In each channel of a pipette head, a rubber piston seal has to be shut into its gland, and the channel's upper end has to be located and held down by the head's shell. With the cylinder's top face as datum, the gland is 5.1 mm across and the seal needs its cover at −1.2 mm; the shell's rib lies 1.06 mm above the face, is 1.8 mm thick and has a 4.76 mm hole, and a sliding bar comes down to +4.7 mm. At the two middle channels, slots for moving parts cut away nearly half of the rib round the hole. A 2.5 mm steel piston runs through the middle and must not be touched, a spring under the cylinder presses everything up with 3.3 N, to which a tip being fitted adds up to 10 N, and 40,000 a year must survive autoclaving at 121 °C.

The part is a stepped bush, with one step for each job. A plug 5 mm across and 1.2 mm long enters the gland with 0.05 mm a side and backs the seal's heel. A 6.4 mm flange, 1.06 mm thick, fills the space between cylinder and rib, and the spring below keeps it pressed there without end play.

Above the flange, a 4.6 mm spigot stands in the rib's hole with 0.08 mm a side and centres the channel's upper end. It is as tall as the rib is thick, which leaves the sliding bar about 1.8 mm of room.

The 2.66 mm bore clears the piston by 0.08 mm all round, so the piston is left to its seal and adds no friction here.

The load is small: 13.3 N on the 14 mm² of flange under a whole rib is 0.9 MPa, and on the 8 mm² that the slots leave at the two middle channels 1.7 MPa. PP carries that, stays solid at 121 °C and moulds cheaply, which counts at 40,000 a year.

The part in build123d (millimetres):

```python
"""Retainer. Shuts the gland, and is held between the cylinder and the upper rib"""

from build123d import *

PISTON_D = 2.5  # ground stainless steel
RIB_T = 1.8
RETAINER_RIB = 44.4
CYLINDER_Z = 13
CYLINDER_L = 30.4
GLAND_D = 5.1
PLUG_L = 1.2
RETAINER_D = 4.6


def revolved(*outline):
    """A body of revolution about Z from (radius, z) corners."""
    with BuildPart() as body:
        with BuildSketch(Plane.XZ):
            Polygon(*outline, align=None)
        revolve(axis=Axis.Z)
    return body.part


bore, plug, flange = PISTON_D / 2 + 0.08, GLAND_D / 2 - 0.05, RETAINER_RIB + 0.06 - CYLINDER_Z - CYLINDER_L

result = revolved((bore, -PLUG_L), (plug, -PLUG_L), (plug, 0), (3.2, 0), (3.2, flange), (RETAINER_D / 2, flange), (RETAINER_D / 2, flange + RIB_T), (bore, flange + RIB_T))
```
